The right-hand muffler of a small two-stroke bolts to the engine through this part, 100 times a year. The muffler is aluminium and is welded to it.

All heights are from the exhaust port's axis:
- Engine face: flat, with a port sealed by a ring 28 mm across in a recess. M5 threads lie 21 above and 45 below the axis. The part must bear solidly on this face.
- Muffler: an upright can with lids 44 mm across, whose edges stop 10 mm from the engine face. With its lids it reaches from 38.5 below the axis to 38.5 above.
- A 22 mm inlet pipe joins can and port. A 12 mm tube through the can ends on this part round the upper bolt, so that a driver reaches it. The lower bolt is reached under the can.

The welder needs at least 5 mm between can and part. The muffler weighs about 0.1 kg, runs hot and shakes at 7,000 rpm.

With 10 mm from engine to lids and 5 mm wanted for the torch, the plate can be 5 mm thick at most. I use all of it. That is stout, but beads on one side can still bow it by a few tenths of a millimetre. So its engine face must be dressed flat after welding, to bear solidly and press evenly on the seal.

It is 6061-T6, so it welds to the muffler. It is laser-cut and left bare for the weld.

The outline follows what it has to hold. A 32 mm disc covers the 28 mm sealing ring. An 18 mm disc above it gives the 12 mm bolt tube a 3 mm margin for its bead. A 14 mm wide arm runs down to the lower bolt, which sits 6.5 mm below the can's end and so stays in reach. Inner corners are rounded to 3 mm against cracks from shaking.

The hole for the 22 mm inlet pipe is 22.2 mm, because a 22 mm hole would leave the pipe no play to enter. Both bolts pass through 5.5 mm holes.

The model, in FreeCAD:

```python
"""Right muffler flange. Up is +y, with the port's axis at y = 179; z = 0 lies on the engine face."""

import math

import FreeCAD as App
import Part
from FreeCAD import Vector

CLEAR = {3: 3.4, 4: 4.5, 5: 5.5, 6: 6.6}  # ISO 273 medium
PIPE_D = 22
PIPE_HOLE = PIPE_D + 0.2  # play for the inlet pipe to enter
PORT_ZS = {1: 179, -1: 202}
WELL_ZS = {1: 200, -1: 181}
EAR_ZS = {1: 134, -1: 223}
PORT_FLANGE_T = 5
PORT_FLANGE_D = 32
WELL_FLANGE_D = 18
PORT_EAR_W = 14
INNER_R = 3


def holes(places, diameter):
    """Cylinders that cut round holes through the flange."""
    return [Part.makeCylinder(diameter / 2, PORT_FLANGE_T + 2, Vector(x, y, -1)) for x, y in places]


def arc(center, start, end):
    """The shorter arc around center from start to end."""
    radius = (start - center).Length
    toward_middle = (start - center) + (end - center)
    toward_middle.normalize()
    return Part.Arc(start, center + toward_middle * radius, end).toShape()


def port_plan(side):
    """The face of an exhaust port and of its muffler's flange, seen from the muffler: x from the port's axis, and the height as y. Side 1 is the right muffler, -1 the left."""
    port = Vector(0, PORT_ZS[side], 0)
    well = Vector(0, WELL_ZS[side], 0)
    ear = Vector(0, EAR_ZS[side], 0)
    port_r = PORT_FLANGE_D / 2
    well_r = WELL_FLANGE_D / 2
    ear_r = PORT_EAR_W / 2

    # Centres of the inner roundings: ear to port, and port to well
    x = ear_r + INNER_R
    neck = Vector(x, port.y - side * math.sqrt((port_r + INNER_R) ** 2 - x ** 2), 0)
    distance = abs(well.y - port.y)
    along = ((port_r + INNER_R) ** 2 - (well_r + INNER_R) ** 2 + distance ** 2) / (2 * distance)
    waist = Vector(math.sqrt((port_r + INNER_R) ** 2 - along ** 2), port.y + side * along, 0)

    # Points where the outline's lines and arcs meet, on the +x half
    ear_end = Vector(ear_r, ear.y, 0)
    neck_start = Vector(ear_r, neck.y, 0)
    neck_end = port + (neck - port) * (port_r / (port_r + INNER_R))
    waist_start = port + (waist - port) * (port_r / (port_r + INNER_R))
    waist_end = well + (waist - well) * (well_r / (well_r + INNER_R))

    half = [
        Part.LineSegment(ear_end, neck_start).toShape(),
        arc(neck, neck_start, neck_end),
        arc(port, neck_end, waist_start),
        arc(waist, waist_start, waist_end),
    ]
    other_half = [edge.mirror(Vector(0, 0, 0), Vector(1, 0, 0)) for edge in reversed(half)]
    well_arc = Part.Arc(
        waist_end, Vector(0, well.y + side * well_r, 0), Vector(-waist_end.x, waist_end.y, 0)
    ).toShape()
    ear_arc = Part.Arc(
        Vector(-ear_r, ear.y, 0), Vector(0, ear.y - side * ear_r, 0), ear_end
    ).toShape()
    return Part.Face(Part.Wire(half + [well_arc] + other_half + [ear_arc]))


side = 1

part = port_plan(side).extrude(Vector(0, 0, PORT_FLANGE_T))
part = part.cut(
    holes([(0, PORT_ZS[side])], PIPE_HOLE)
    + holes([(0, WELL_ZS[side]), (0, EAR_ZS[side])], CLEAR[5])
)

result = part
Part.show(result)
```
